Position lamps shine down through the hollow arms of a toy aircraft. This window closes the opening, lets the light out and carries the lamp's circuit board. Datum: the inner face of the arm's floor.

- Floor: 1.0 mm thick, with a round-ended slot 14.1 x 4.5 mm. Inside, the arm is about 7 mm wide.
- Board: 19 x 5.6 x 0.8 mm, underside at +1.0, with the LED in the middle of that side. Two 1.5 mm holes lie 7.5 mm either side of the middle.
- A post from the roof presses on the board's top, so nothing else need hold it.
- Falls from 1 m, grit and wet grass outside.
- Everything is laid in from above.
- Four on each craft: 160,000 a year.

Since the roof's post presses down on the board, the lens only has to be a step that cannot fall through the slot. A flange of 19 x 5.8 mm and 1 mm thickness lies on the floor and sets the board's height. The window below it, 14 x 4.4 mm, fills the slot with 0.05 mm of play all round.

The window stands 0.6 mm proud of the arm, with a rounded edge, so that it shows from the side and does not catch.

Two pegs, 1.3 mm across, locate the board by its holes. Their tips are tapered, and they rise 1.2 mm, enough to stand clear through the 0.8 mm board.

A pocket from above makes room for the LED and leaves an even wall of about 1.15 mm, which moulds without sinks that would blur the light. Clear PC passes the light and does not splinter in a fall. The mould parts at the flange, where the gate stays inside the arm.

The model, in CadQuery:

```python
"""Lamp lens. The flange's underside lies on z = 0."""

import cadquery as cq

WALL = 1.0
LENS = (14, 4.4)
LENS_PROUD = 0.6
LENS_FLANGE = (19, 5.8)
LENS_PEG_X = 7.5
LENS_PEG_D = 1.3
LENS_WALL = 1.15


def turned(*profile):
    """A round body about z from corners (radius, z)."""
    return cq.Workplane("XZ").polyline(profile).close().revolve(360, (0, 0, 0), (0, 1, 0))


deep = WALL + LENS_PROUD
lens = cq.Workplane("XY").slot2D(*LENS).extrude(-deep, taper=1).faces("<Z").edges().fillet(0.6)
flange = cq.Workplane("XY").box(*LENS_FLANGE, WALL, centered=(True, True, False)).edges("|Z").fillet(1)
lens = lens.union(flange)

peg = turned((0, 0), (LENS_PEG_D / 2, 0), (LENS_PEG_D / 2, 0.9), (LENS_PEG_D / 2 - 0.25, 1.2), (0, 1.2))
for x in (-LENS_PEG_X, LENS_PEG_X):
    lens = lens.union(peg.translate((x, 0, WALL)))

pocket = (
    cq.Workplane("XY", origin=(0, 0, WALL))
    .slot2D(LENS[0] - 2 * LENS_WALL, LENS[1] - 2 * LENS_WALL)
    .extrude(LENS_WALL - WALL - deep, taper=1)
)

result = lens.cut(pocket)
```
